When a robot's mast comes down too far, this piece under its top plate must meet a buffer of 100 mm diameter on the trolley. At the end of the normal range the top plate's underside is 39.5 mm above the buffer. A limit switch acts 3 mm later, and contact should follow 4 to 6 mm after the range ends. The steel top plate covers the buffer only partly: one edge passes 10 mm beyond the buffer's axis, and the edge square to it 29.5 mm beyond. The blow reaches about 37 kN, and the mast also rests here during a motor change. Eight are required each year.

The height is a subtraction: 39.5 mm less 4.5 gives 35, so the switch acts first and the buffer follows 1.5 mm later.

In plan the pad has to cover the whole buffer, or the top plate's edge would cut into it. A square of 100 mm does that. It overhangs the plate by 40 mm on one side and 20.5 on the other.

About 37% of the buffer presses on the larger overhang, some 14 kN. At 35 mm thickness this bends the pad with only about 11 MPa, so it needs no rib. I saw it from S235 bar, which welds directly to the steel plate above, and leave it without holes. It is painted with the mast.

The part in FreeCAD (millimetres):

```python
"""Mast pad."""

import FreeCAD as App
import Part
from FreeCAD import Vector

MAST_PAD = (100, 100, 35)


def plate(length, width, thick):
    """A rectangular plate or flat bar on z = 0."""
    return Part.makeBox(length, width, thick, Vector(-length / 2, -width / 2, 0))


result = plate(*MAST_PAD)
Part.show(result)
```
